- Outer right side of a desktop 3D printer's cabinet. People watch the print through it.
- Datum: y from the middle of the side, rearward; z from the table.
- Two corner posts stand 2 mm behind the wall's inner face and hide all beyond y ±141. Their 5.5 mm holes for holding the wall are at y ±182, z 133, 300 and 470. At each hole a steel spacer 8 mm across bridges the gap. Each post also has a screw at y ±205, z 515, whose head is 5.7 mm across and stands 1.65 mm into the gap.
- A clear pane fills the 2 mm gap and must be covered round its edge.
- Two 5 mm rods of a spool hanger pass out level at y 37 and 73, z 516.
- The print surface travels between z 153 and 404.
- Mains parts lie in a bay below z 80, so the wall must be earthed, through its fixings and the spacers to the posts.
- Room: y ±216, z 18 to 525.
- Hands touch the edges. The chamber reaches about 40 °C. No fastener should show outside.
- 200 a year.

The wall has to frame a view and hold a pane, so it is a flat sheet with a window: 2 mm DC01, 424 x 498 mm, laser-cut and powder-coated black. No fold is needed, because the posts back it on both sides.

The window is 300 mm wide and runs from z 106 to 477, so the print surface stays in view over its whole travel. That leaves bands of 62 mm at the sides, 43 above and 84 below to cover the pane's edge.

Six 4 mm holes take M4 studs pressed in from outside, so the wall shows no screw head of its own. In the posts' 5.5 mm holes each stud has 0.75 mm all round. The studs' threads and a ring 10 mm across round each on the inner face are masked from the coat, so that the spacers earth the wall.

The posts' top screws set the wall's top corners. With the top edge at z 518 and 15 mm bevels like those at the bottom, the wall would pass 0.7 mm clear of their heads and leave them bare. So the top edge is at z 520 and its two bevels are only 5 mm, which covers the heads by 2 mm. The pane keeps 15 mm bevels at the top, to pass the heads.

The hanger rods reach z 518.5, so a 6.5 mm hole would leave a strip of only 0.75 mm under the top edge. Two open notches 6.5 mm wide pass them instead. The cut edges are broken by 0.3 mm on the mill before coating.

The part in CadQuery (millimetres):

```python
"""Right wall, drawn flat: x runs rearward from the middle of the side, y up from the table (the brief's y and z), and z outward from the inner face."""

import cadquery as cq

WALL = 2
WALL_HALF, WALL_BOTTOM, WALL_TOP, WALL_CHAMFER = 212, 22, 520, 15
WALL_TOP_CHAMFER = 5  # small, to cover the posts' top screws
WINDOW_CHAMFER, WINDOW_BOTTOM, WINDOW_TOP = 20, 106, 477
WINDOW_SIDE = 150
STUD_ZS = (133, 300, 470)
STUD_SIDE_Y = 182
SCOOP_Y = 55
SPOOL_Y = SCOOP_Y
ROD = 5
HANGER_HALF = 18
HANGER_TOP_Z = 516
SIDES = (-1, 1)


def chamfered(xs, ys, c, top=None):
    """A rectangle with bevelled corners; the two top bevels may have a size of their own."""
    (x0, x1), (y0, y1), d = xs, ys, top or c
    return [(x0 + c, y0), (x1 - c, y0), (x1, y0 + c), (x1, y1 - d), (x1 - d, y1), (x0 + d, y1), (x0, y1 - d), (x0, y0 + c)]


SIDE_STUDS = [(s * STUD_SIDE_Y, z) for z in STUD_ZS for s in SIDES]
edge = chamfered((-WALL_HALF, WALL_HALF), (WALL_BOTTOM, WALL_TOP), WALL_CHAMFER, WALL_TOP_CHAMFER)
window = chamfered((-WINDOW_SIDE, WINDOW_SIDE), (WINDOW_BOTTOM, WINDOW_TOP), WINDOW_CHAMFER)

sheet = (
    cq.Workplane("XY")
    .polyline(edge).close()
    .polyline(window).close()
    .extrude(WALL)
)
studs = cq.Workplane("XY").pushPoints(SIDE_STUDS).circle(4 / 2).extrude(WALL)

# Hanger notches, open at the top edge
r = ROD / 2 + 0.75
notch_bottom, notch_top = HANGER_TOP_Z - r, WALL_TOP + 1
notches = (
    cq.Workplane("XY")
    .pushPoints([(SPOOL_Y + s * HANGER_HALF, (notch_bottom + notch_top) / 2) for s in SIDES])
    .rect(2 * r, notch_top - notch_bottom)
    .extrude(WALL)
    .edges("|Z").edges("<Y")
    .fillet(2.5)
)

result = sheet.cut(studs).cut(notches)
```
